This part joins the lid of a small vacuum chamber to its hinge and hides the leads that run along the lid; 200 a year, in view, indoors and wiped clean. From the lid's axis and top face, two M4 threads lie 30 mm in front and behind under spacers 13.5 mm high, a loose insulating cap on the axis, 22 mm across and 13 mm high, must be kept from lifting off, and the pivot lies 96 mm behind and 6 mm up, where a sleeve 32.8 mm long with a 4.2 mm bore turns in a post 30 mm wide with a 1.2 mm washer on each side. A stop bar, 30 × 5 mm, sits across the tail 103 to 108 mm behind the axis and 12 mm up, and meets the post at 125°; lid and cathode weigh 7 N, and a user may push the open lid's rim, 165 mm from the pivot, with 15 N.

Lid, pivot and leads call for a long cover that is also a beam. A channel folded from 1.5 mm stainless sheet does both without dedicated tools, and polished it needs no paint.

It is 36 mm wide, so its walls stand 33 mm apart: 0.2 mm more than the sleeve, which lets it slip over by hand before the walls are drawn in. The web rests on the spacers, 0.5 mm above the insulating cap, and so keeps the cap on. The sides end 0.5 mm above the lid and hide the leads, and a folded nose closes the front, 0.2 mm clear of each side below its bend.

At the stop the arm carries at most 15 N × 165 mm + 7 N × 96 mm = 3.1 N m. Across the pivot holes the section modulus is about 115 mm³, which gives 27 MPa. The 4.2 mm pivot holes are reamed in line after folding, because bending errors would otherwise tilt the lid.

The model, in CadQuery:

```python
"""Arm. Channel with a folded-down nose. Origin: the lid's axis on the arm's own top face, 15 mm above the lid's."""

import cadquery as cq

CLEAR = {3: 3.4, 4: 4.5, 5: 5.2}
TOP_Z = 254
SIDES = (-1, 1)
AXIS_Y = 223
PLATE_T = 7
GLASS_H = 65
GASKET_LIP = 2.5
GLASS_Z = TOP_Z + PLATE_T + GASKET_LIP
SEAL_Z = GLASS_Z + GLASS_H + GASKET_LIP
LID_TOP_Z = SEAL_Z + PLATE_T
ARM_W, ARM_H, ARM_FRONT_Y, ARM_REAR_Y, ARM_GAP, ARM_T = 36, 15, 183, 331, 0.5, 1.5
ARM_TOP_Z, ARM_SLIT = LID_TOP_Z + ARM_H, 0.4
ARM_SCREWS = [(0, s * 30) for s in SIDES]
PIVOT_Y = 319
PIVOT_Z = 344
HINGE_BORE = 4.2

bore = HINGE_BORE

front, drop, half = ARM_FRONT_Y - AXIS_Y, ARM_GAP - ARM_H, ARM_W / 2
bend, relief = 2 * ARM_T, 2 * ARM_T + ARM_SLIT

channel = (
    cq.Workplane("XZ", origin=(0, front, 0))
    .moveTo(half, drop)
    .lineTo(half, -bend)
    .tangentArcPoint((half - bend, 0), relative=False)
    .lineTo(bend - half, 0)
    .tangentArcPoint((-half, -bend), relative=False)
    .lineTo(-half, drop)
    .lineTo(ARM_T - half, drop)
    .lineTo(ARM_T - half, -bend)
    .tangentArcPoint((bend - half, -ARM_T), relative=False)
    .lineTo(half - bend, -ARM_T)
    .tangentArcPoint((half - ARM_T, -bend), relative=False)
    .lineTo(half - ARM_T, drop)
    .close()
    .extrude(ARM_FRONT_Y - ARM_REAR_Y)
)
notch = cq.Workplane("XY", origin=(0, front, 0)).box(ARM_W - 2 * bend, 2 * relief, 2 * relief)

nose = (
    cq.Workplane("YZ")
    .moveTo(front + 2 * relief, 0)
    .lineTo(front + bend, 0)
    .tangentArcPoint((front, -bend), relative=False)
    .lineTo(front, drop)
    .lineTo(front + ARM_T, drop)
    .lineTo(front + ARM_T, -bend)
    .tangentArcPoint((front + bend, -ARM_T), relative=False)
    .lineTo(front + 2 * relief, -ARM_T)
    .close()
    .extrude(half - relief, both=True)
)
flange = cq.Workplane("XY", origin=(0, front + ARM_T / 2, drop)).box(
    ARM_W - 2 * ARM_T - 0.4, ARM_T, -drop - relief, centered=(True, True, False)
)

arm = channel.cut(notch).union(nose).union(flange)
arm = arm.edges("|X and >Y and <Z").fillet(1)
arm = arm.copyWorkplane(cq.Workplane("XY")).pushPoints(ARM_SCREWS).hole(CLEAR[4])
arm = arm.copyWorkplane(
    cq.Workplane("YZ", origin=(half, PIVOT_Y - AXIS_Y, PIVOT_Z - ARM_TOP_Z))
).hole(bore)

result = arm
```
